Two M3 × 25 cap screws, 12 mm apart, hold a drone's lower lift propeller. Their 5.5 mm heads would dig into its laminated boss, so we need something between.

Measured down from the motor's seat, a hub takes the first 13 mm and the boss the next 6 mm. The boss is 20 mm across. A 4 mm pilot on the hub enters it by 3 mm. The motor's threads are 5 mm deep, and the screws need at least 3.5 mm of them. Below the boss there is free air.

The propeller turns at up to 4,300 rpm, with 0.7 N m and about 20 N of thrust. Crews change propellers in the field. 40 a year.

One disc under both heads is better than two loose washers: it spreads the load further, and a crew has one thing to handle instead of two. I cut it by laser from 2 mm 6061 sheet and anodise it.

The screw length sets the thickness. Of 25 mm, hub and boss take 19; a 2 mm disc leaves 4 mm in the motor's 5 mm threads, so the screws hold and do not bottom. A 3 mm disc would leave too little thread.

At 19 mm across, it stays just inside the boss. Its face is about 265 mm², against 32 mm² under the two heads alone. The holes are 3.4 mm, since the pilot does the centring. The pilot ends inside the boss, so the disc needs no hole in the middle.

The model, in build123d:

```python
"""Propeller washer. z = 0 is its lower face, 21 mm below the motor's seat, and z points up to the motor."""

from build123d import *

CLEAR = {2: 2.4, 3: 3.4}  # clearance holes
CLAMP_T = 2
LIFT_MOTOR = dict(bell=46.4, height=25, plate=4, stator=40, stack=10, tube=12, shaft=4, stud=4, circle=25, screw=3, seat=18, seat_t=5, seat_screws=12)  # 4010
LOWER_HUB_D = 19
UP = (Align.CENTER, Align.CENTER, Align.MIN)


def pairs(points):
    """The points of the right side, each with its mirror image."""
    return [(side * x, y) for x, y in points for side in (1, -1)]


def hub_screws():
    return pairs([(LIFT_MOTOR["seat_screws"] / 2, 0)])


with BuildPart() as washer:
    Cylinder(LOWER_HUB_D / 2, CLAMP_T, align=UP)
    with Locations(*hub_screws()):
        Hole(CLEAR[3] / 2)

result = washer.part
```
